Driving a 76 kg robot carriage at up to 2 m/s, this wheel sits on a gearbox shaft that points down and meshes with a fixed steel rack of module 2 and 20° pressure angle, whose pitch line is 25 mm from the shaft's axis. Below the gearbox's face, the 20 mm shaft has a shoulder at 4 mm and ends at 40 mm with an M6 thread; its 6 × 6 × 28 mm key reaches 12.5 mm from the axis, and the rack spans 26 to 50 mm. Gearbox and wheel go in together through a 60 mm bore, the peak push is 1,353 N with frequent reversals, total play should be about 0.12 mm, and the yearly need is 300.

The pitch radius of 25 mm gives 25 teeth. Their tips are 54 mm across, so the wheel passes the 60 mm bore with 3 mm all round.

Few teeth take every load cycle, so the pinion is 42CrMo4, hobbed and hardened. The toothed part is 26 mm wide, from 22 to 48 mm below the gearbox, and meets the rack over 22 mm. Tooth bending is about 1,353 / (22 × 2 × 0.34) = 90 MPa. The teeth are 0.06 mm thin, half of the play.

A 34 mm hub runs up to the shaft's shoulder. The other end stands 8 mm past the shaft's tip, so a washer and the M6 screw clamp the pinion against the shoulder and don't bottom on the shaft.

The torque is 1,353 × 0.025 = 33.8 N·m. It presses the key's 22 mm straight length with 3,380 / (22 × 2.5) = 61 MPa. The keyway runs right through, so it can be broached.

The part in CadQuery (millimetres):

```python
"""Pinion."""

import math
import cadquery as cq

LEAD_IN = 0.5
MODULE, PINION_TEETH, BACKLASH = 2, 25, 0.12
PINION_FACE, HUB_D = 26, 34
SHAFT_D = 20
SHAFT_COLLAR = 4
KEY = (6, 28)
WHEEL_END = 48
KEYWAY_TOP = 12.8


def gear_outline(workplane, module, teeth, backlash):
    """Involute teeth of 20 degrees, the first on +x."""
    pitch, pressure = module * teeth / 2, math.radians(20)
    base, root, tip = pitch * math.cos(pressure), pitch - 1.25 * module, pitch + module

    def half(r):
        roll = math.acos(min(base / r, 1))
        return (math.pi * module - backlash) / 4 / pitch + math.tan(pressure) - pressure - math.tan(roll) + roll

    def polar(r, angle):
        return (r * math.cos(angle), r * math.sin(angle))

    radii, step = [base + (tip - base) * k / 5 for k in range(6)], 2 * math.pi / teeth
    wire = workplane.moveTo(*polar(root, -half(base)))
    for middle in (k * step for k in range(teeth)):
        rise = [polar(r, middle - half(r)) for r in radii]
        fall = [polar(r, middle + half(r)) for r in reversed(radii)]
        wire = (
            wire.lineTo(*rise[0])
            .spline(rise[1:], includeCurrent=True)
            .threePointArc(polar(tip, middle), fall[0])
            .spline(fall[1:], includeCurrent=True)
            .lineTo(*polar(root, middle + half(base)))
            .threePointArc(polar(root, middle + step / 2), polar(root, middle + step - half(base)))
        )
    return wire.close()


PINION_SPAN = (-WHEEL_END, -SHAFT_COLLAR)


def wheel_bore(low, top):
    """The shaft's bore with a lead-in at each end, and its keyway."""
    bore = (
        cq.Workplane("XZ")
        .polyline([
            (0, top),
            (SHAFT_D / 2 + LEAD_IN, top),
            (SHAFT_D / 2, top - LEAD_IN),
            (SHAFT_D / 2, low + LEAD_IN),
            (SHAFT_D / 2 + LEAD_IN, low),
            (0, low),
        ])
        .close()
        .revolve(360, (0, 0), (0, 1))
    )
    keyway = cq.Workplane("XY", origin=(0, 0, low)).box(
        KEYWAY_TOP, KEY[0], top - low, centered=(False, True, False)
    )
    return bore.union(keyway)


base_plane = cq.Workplane("XY", origin=(0, 0, -WHEEL_END))
hub = base_plane.circle(HUB_D / 2).extrude(PINION_SPAN[1] - PINION_SPAN[0])

pinion = (
    gear_outline(cq.Workplane("XY", origin=(0, 0, -WHEEL_END)), MODULE, PINION_TEETH, BACKLASH)
    .extrude(PINION_FACE)
    .union(hub)
    .cut(wheel_bore(*PINION_SPAN))
)

result = pinion
```
